A servomotor turns a robot arm about its base through one pair of spur gears and, after them, a cycloidal reducer. This part is the gear on the motor shaft. Heights are measured down from the motor's flange face.

- Shaft: 24 mm diameter, ending at 30 mm, with an 8 mm wide key between 10.5 and 24 mm.
- Driven wheel: 69 straight teeth, module 2, between 16 and 29 mm. The axes are 92 mm apart.
- The motor is lowered into place with the gear already on it, through a 54 mm bore that runs from 5 to 32 mm.
- Peak torque 21 N·m, in both directions, at up to 4,000 rpm.
- It runs in grease and must not creep along the shaft.
- 2,000 a year.

The centre distance fixes the teeth: 2 × 92 / 2 − 69 = 23. The tips measure 50 mm, which leaves 2 mm all round in the 54 mm bore.

At 21 N·m the tooth force is 21 / 0.023 = 910 N. Over the wheel's 13 mm width that is about 105 MPa at the tooth root, which case-hardened 16MnCr5 carries with ease. I make the gear 20 mm wide and set it flush with the shaft end, so it covers the wheel with 1 mm over on one side and 6 mm on the other.

It is a plain ring without a hub. The blank is turned, the keyway broached and the teeth hobbed. After hardening, the bore is ground to 24.03 mm. That 0.03 mm of play takes retaining compound, which stops creep and takes up the key's slack when the torque reverses. About 5 mm of steel remains between keyway and tooth root.

CAD program (CadQuery, mm):

```python
"""The gear on the motor shaft. z = 0 is its face at the shaft end, 30 mm below the motor's flange face; z points up, toward the motor."""

import math
import cadquery as cq

LEAD = 0.5  # lead-in chamfer of seats and shaft ends
BONDED = 0.03
KEY = (8, 3.3)  # DIN 6885: width, depth in the hub
SHAFT = 24
J1_MODULE = 2
J1_PINION_TEETH = 23
BACKLASH = 0.08
WIDTH = 20


def polar(radius, angle):
    return (radius * math.cos(math.radians(angle)), radius * math.sin(math.radians(angle)))


def tooth_outline(module, count):
    """Involute teeth of 20 degrees."""
    pitch = module * count / 2
    base, tip, root = pitch * math.cos(math.radians(20)), pitch + module, pitch - 1.25 * module

    def involute(r):
        a = math.acos(min(base / r, 1))
        return math.tan(a) - a

    def half(r):
        return math.degrees((math.pi * module / 2 - BACKLASH) / (2 * pitch) + involute(pitch) - involute(r))

    flank = (base, 0.55 * base + 0.45 * tip, tip)
    outline = cq.Workplane("XY").moveTo(*polar(root, -half(root)))
    for k in range(count):
        middle = 360 * k / count
        rising = [polar(r, middle - half(r)) for r in flank]
        falling = [polar(r, middle + half(r)) for r in reversed(flank)]
        if k:
            outline = outline.lineTo(*polar(root, middle - half(root)))
        outline = (
            outline.lineTo(*rising[0])
            .threePointArc(rising[1], rising[2])
            .lineTo(*falling[0])
            .threePointArc(falling[1], falling[2])
            .lineTo(*polar(root, middle + half(root)))
        )
    return outline.close()


def tip_diameter(module, count):
    return module * (count + 2)


blank = (
    cq.Workplane("XY")
    .circle((tip_diameter(J1_MODULE, J1_PINION_TEETH) - 0.04) / 2)
    .circle((SHAFT + BONDED) / 2)
    .extrude(WIDTH)
    .faces("|Z")
    .edges()
    .chamfer(LEAD)
)
teeth = tooth_outline(J1_MODULE, J1_PINION_TEETH).extrude(WIDTH)
keyway = cq.Workplane("XY").box(SHAFT / 2 + KEY[1], KEY[0], WIDTH, centered=(False, True, False))

result = blank.intersect(teeth).cut(keyway)
```
